- Takes a four-wire network cable on a robot joint's drive board. Two per joint, 1,000 a year.
- Cable plug: nose 6.4 × 2.1 mm, entering square to the board. It accepts four blades, 0.25 × 0.6 mm, at 1.25 mm pitch, on a line 0.2 mm off the nose's middle, away from the latch.
- The latch, 4 mm wide, hooks over one long side and needs 2 mm of height.
- Board: flat solder pads under the blades, no holes.
- Another socket's centre line runs 6 mm away, parallel. The cover's face is 7.4 mm above the board, and the plug is gripped from outside.
- Cables are changed at every hire.

The plug settles the mouth; what remains is to wrap it in walls that survive frequent plugging and still leave space for the next socket. The shell is moulded in PA6, with the four metal blades set in its floor and a metal tab in each end wall.

Outside it measures 8.25 × 4.25 mm and is 4.05 mm high; at the board, the feet of the tabs make it 9.25 mm long. With centre lines 6 mm apart, 1.75 mm stays free between two shells.

The mouth is 6.45 × 2.13 mm over a 1 mm floor. The end walls are 0.9 mm thick and the plain long wall 0.66 mm. The latch side is thicker, 1.46 mm, because a notch 0.6 mm deep is cut into its upper half for the latch. Its two outer corners are chamfered, which shows the plug's way round.

The notch is open at the top, so with a plain back wall the hook would find no edge to catch under, and only friction would hold the cable. That wall therefore has a pocket 4.1 mm wide and 0.3 mm deep, under a lip 1 mm high; 0.56 mm of wall stays behind it. The pocket opens outward like the notch, so one slide in the mould forms both. The brief doesn't give the size of the hook itself. The lip suits one up to 1 mm high, and a lower one leaves the plug the difference as play, so the plug has to be measured before the mould is cut.

The blades reach down to the board's pads and stop 0.6 mm below the rim, so the mouth guides the plug before it meets them.

Their ends alone would be too little to hold the socket to the board: 4 × 0.25 × 0.6 = 0.6 mm² of solder. A sideways pull of 5 N at the cover's face, 7.4 mm up, tips the shell over its long edge, 1.5 mm from the blades, and would put about 40 MPa on that solder, roughly what it bears once. So the tab in each end wall ends in a foot of 1 × 2.5 mm, soldered to a flat pad of its own. The feet's middles lie 2.1 mm from the edge, and the same pull loads their 5 mm² with 5 × 7.4 / 2.1 = 18 N: 3.5 MPa on average, 5 MPa at the far end. Half of each foot stands out from the wall, where its solder can be seen.

The board's designer is asked for these two pads per socket, 1.4 × 2.9 mm, centred 4.1 mm to either side of the socket's middle.

CAD program (CadQuery, mm):

```python
"""EtherCAT socket."""

import cadquery as cq

GH_PITCH, GH_ENDS, GH_W, GH_H = 1.25, 4.5, 4.25, 4.05  # JST GH, upright
SOCKET_WALL = 0.6
SOCKET_FLOOR = 1
CATCH_LIP, CATCH_DEPTH = 1, 0.3  # the plug's latch hooks under this lip
TAB_FOOT = (1, 2.5, 0.25)  # soldered to the board; the rest of each tab lies inside its end wall
UP = (True, True, False)


def row(count, pitch, across=0):
    return [((k - (count - 1) / 2) * pitch, across) for k in range(count)]


ways = 4

length = (ways - 1) * GH_PITCH + GH_ENDS
socket = (
    cq.Workplane("XY")
    .box(length, GH_W, GH_H, centered=UP)
    .edges("|Z and >Y")
    .chamfer(SOCKET_WALL)
)
cavity = (
    cq.Workplane("XY", origin=(0, -0.4, SOCKET_FLOOR))
    .rect(length - 3 * SOCKET_WALL, GH_W / 2)
    .extrude(GH_H)
)
# room for the plug's latch
latch = (
    cq.Workplane("XY", origin=(0, GH_W / 2, GH_H))
    .rect(length / 2, 2 * SOCKET_WALL)
    .extrude(-GH_H / 2)
)
# the pocket for its hook
hook = (
    cq.Workplane("XY", origin=(0, GH_W / 2, GH_H - CATCH_LIP))
    .rect(length / 2, 2 * (SOCKET_WALL + CATCH_DEPTH))
    .extrude(-(GH_H / 2 - CATCH_LIP))
)
pins = (
    cq.Workplane("XY")
    .pushPoints(row(ways, GH_PITCH, -0.6))
    .box(0.25, 0.6, GH_H - 0.6, centered=UP)
)
# half of each foot stands out from its wall
feet = cq.Workplane("XY").pushPoints(row(2, length)).box(*TAB_FOOT, centered=UP)

result = socket.cut(cavity).cut(latch).cut(hook).union(pins).union(feet)
```
